Close the rear of the manipulator's wrist pivot, and bring its wires out through the closure.

The joint's housing has a 60 mm bore and is 78 mm outside, with four M4 threads on a 69 mm circle, 90° apart. Counted from its mouth, the encoder inside ends 6 mm deep, and flat leads of 1.2 mm run across above it to the middle. All wires leave by one bulkhead socket on the axis, with a 7/16-20 thread 7 mm long that seals on a flat face.

Inside is dry. Outside is the sea at up to 3.02 MPa. One per vehicle, so 12 a year.

The socket's thread sets the thickness: 7 mm of plate gives its 7 mm stub full engagement. That is also strong enough. Over a radius of 26 mm, 3.02 MPa gives 52 MPa at the middle of a plain plate with a free edge. The hole there roughly doubles it, still under half of the 240 at which 6061-T6 yields.

The cap is turned, then drilled and tapped. Its inner face lies level with the housing's mouth, so the 6 mm over the encoder stays free for the leads.

A spigot 9 mm long, with a 4 mm wall, enters the bore with 0.03 mm of play on the radius. It carries one O-ring of 2 mm cord, squeezed by 20%. Being hollow, it passes round the encoder. Four M4 screws hold the cap in air; at depth the sea presses it home. The outer face is plain, so the socket can seal on it.

The model, in build123d:

```python
"""Wrist cap. z runs outward along the joint's axis from its output face, at the far end: the housing's mouth is at z = 107, and the cap's outer face at 114."""

import math
from dataclasses import dataclass
from build123d import *

def sin(degrees):
    return math.sin(math.radians(degrees))


def cos(degrees):
    return math.cos(math.radians(degrees))


def polar(radius, degrees, centre=(0, 0)):
    return centre[0] + radius * cos(degrees), centre[1] + radius * sin(degrees)


UP = (0, 0, 1)
CLEAR = {2: 2.4, 2.5: 2.9, 3: 3.4, 4: 4.5, 5: 5.5, 6: 6.6, 8: 9, 10: 11}
PORT_THREAD = 11.11  # 7/16-20 UNF, the bulkhead connectors' thread
LEAD_IN = 0.5
SLIP = 0.03  # a spigot's radius under its bore's
SQUEEZE = 0.8  # depth of an O-ring's gland, in cords


@dataclass(frozen=True)
class Joint:
    name: str
    outer: float
    bore: float
    rim_bolts: float  # radius of the cap's and the mount's screws
    rim_screw: int
    shaft: float
    seal: tuple  # outside radius, width
    pilot: float
    link_pilot: float
    link_bolts: tuple  # count, radius
    link_screw: int
    link_dowels: tuple  # count, size, length
    split: float  # where the cross roller's rings meet
    spigot: float
    ring_bolts: tuple
    flex_bolts: tuple
    flex_screw: int  # as many dowels of this size stand between the screws
    flex_dowel: float  # length
    flex_pilot: float
    cup: float
    stack_bolts: tuple
    stack_dowel: tuple  # size, length
    screw: int  # of ring and stack
    stator: float
    air_gap: float
    bearing: str
    brake: tuple  # radii of case, disc and screws
    brake_screw: float
    slot: tuple  # for the wires, in the motor plate: floor's radius, width
    nose: float  # the stations along z
    gland: float
    face: float
    wall: float
    roller: float
    spline: float
    frame: float
    plate: float
    back: float
    mouth: float
    end: float
    port: float

    @property
    def core(self):
        """The motor frame's radius: the leads run outside it."""
        return self.bore - 2.2

    @property
    def tail(self):
        """The motor's rear bearing."""
        return self.plate - 2.5

    @property
    def brake_seat(self):
        return self.plate + 4

    @property
    def encoder(self):
        return self.brake_seat + BRAKE_H


BRAKE_H = 14
BIG = Joint(
    "Big", outer=62, bore=47.5, rim_bolts=54, rim_screw=5, shaft=27.5, seal=(34, 7), pilot=38, link_pilot=12, link_bolts=(6, 20), link_screw=6, link_dowels=(3, 8, 20),
    split=32, spigot=17.5, ring_bolts=(12, 23.2), flex_bolts=(6, 13.5), flex_screw=5, flex_dowel=14, flex_pilot=8, cup=31, stack_bolts=(12, 41.5), stack_dowel=(5, 50), screw=4,
    stator=38, air_gap=24, bearing="6802", brake=(28, 21, 25), brake_screw=3, slot=(31, 10),
    nose=3, gland=8, face=14, wall=28, roller=43, spline=63, frame=73, plate=102, back=110, mouth=124, end=134, port=108,
)
SMALL = Joint(
    "Small", outer=39, bore=30, rim_bolts=34.5, rim_screw=4, shaft=18, seal=(23.5, 5), pilot=26.5, link_pilot=7, link_bolts=(4, 12.5), link_screw=5, link_dowels=(2, 5, 12),
    split=19.5, spigot=11, ring_bolts=(8, 14.6), flex_bolts=(4, 7.5), flex_screw=4, flex_dowel=12, flex_pilot=3.5, cup=21, stack_bolts=(8, 24.6), stack_dowel=(3, 36), screw=3,
    stator=19, air_gap=11, bearing="6800", brake=(19.5, 13.5, 16.5), brake_screw=2.5, slot=(14.5, 6),
    nose=1.5, gland=5, face=12, wall=21, roller=31, spline=46, frame=53, plate=76, back=85, mouth=107, end=114, port=82,
)
CAP_SPIGOT_LENGTH = 9


def arc(a, b, radius):
    """The short arc from a to b; it turns left if the radius is positive."""
    chord = b - a
    sag = abs(radius) - math.sqrt(max(radius**2 - chord.length**2 / 4, 0))
    return Edge.make_three_point_arc(a, (a + b) / 2 + Vector(chord.Y, -chord.X).normalized() * math.copysign(sag, radius), b)


def outline(points, plane=Plane.XY):
    """A face through points (u, v); (u, v, radius) is reached on an arc."""
    edges = []
    for a, b in zip(points[-1:] + points[:-1], points):
        p, q = Vector(*a[:2]), Vector(*b[:2])
        if (q - p).length > 1e-6:
            edges.append(arc(p, q, b[2]) if len(b) > 2 else Edge.make_line(p, q))
    face = Face(Wire(edges))
    return plane * (face if face.normal_at().Z > 0 else -face)


class Sharp(tuple):
    """A corner that gets no lead-in."""


def turned(points, lead_in=LEAD_IN):
    """The half section (r, z) of a turned piece, with a lead-in on each square outside corner."""
    ring = list(zip(points[-1:] + points[:-1], points, points[1:] + points[:1]))
    hand = math.copysign(1, sum(a[0] * b[1] - b[0] * a[1] for a, b, _ in ring))
    broken = []
    for before, corner, after in ring:
        c = Vector(*corner[:2])
        a, b = Vector(*before[:2]) - c, Vector(*after[:2]) - c
        square = len(corner) == len(after) == 2 and abs(a.dot(b)) < 1e-6 and hand * b.cross(a).Z > 0
        if lead_in and square and corner[0] > 0 and not isinstance(corner, Sharp) and min(a.length, b.length) >= 2.9 * lead_in:
            broken += [tuple(c + way.normalized() * lead_in)[:2] for way in (a, b)]
        else:
            broken.append(corner)
    return outline(broken, Plane.XZ)


def sleeve(inner, outer, low, high, lead_in=LEAD_IN):
    return turned([(inner, low), (outer, low), (outer, high), (inner, high)], lead_in)


def spot(point, way=UP, across=None):
    """A place on a face: its z points out of the work."""
    return Plane(tuple(point), x_dir=across and tuple(across), z_dir=tuple(way)).location


def spots(points, z=0, way=UP):
    return [spot((*p, z), way) for p in points]


def bolt_circle(count, radius, z, way=UP, first=0):
    return spots([polar(radius, first + 360 * k / count) for k in range(count)], z, way)


def cut(places, profile):
    tool = Solid.revolve(outline(profile, Plane.XZ), 360, Axis.Z)
    add([place * tool for place in places], mode=Mode.SUBTRACT)


def drill(places, diameter, depth, above=0):
    cut(places, [(0, above), (diameter / 2, above), (diameter / 2, -depth), (0, -depth)])


def gland(bore, z, cord):
    """The groove of an O-ring on a spigot that slips into a bore of this radius."""
    revolve(sleeve(bore - SQUEEZE * cord, bore + 0.1, z - 0.68 * cord, z + 0.68 * cord, 0), Axis.Z, mode=Mode.SUBTRACT)


def cap_screws(j, z, way=UP):
    return bolt_circle(8 if j is BIG else 4, j.rim_bolts, z, way, 0 if j is BIG else 45)


def cap_inside(j, floor):
    spigot, tip = j.bore - SLIP, j.mouth - CAP_SPIGOT_LENGTH
    return [(0, floor), (spigot - 4, floor), (spigot - 4, tip), (spigot, tip), (spigot, j.mouth)]


def cap_gland(j):
    gland(j.bore, j.mouth - CAP_SPIGOT_LENGTH / 2 - 0.5, 2)


j = SMALL
with BuildPart() as cap:
    revolve(turned(cap_inside(j, j.mouth) + [(j.outer, j.mouth), (j.outer, j.end), (0, j.end)]), Axis.Z)
    cap_gland(j)
    drill(cap_screws(j, j.end), CLEAR[4], j.end - j.mouth)
    drill([Pos(0, 0, j.end)], PORT_THREAD, j.end - j.mouth)

result = cap.part
```
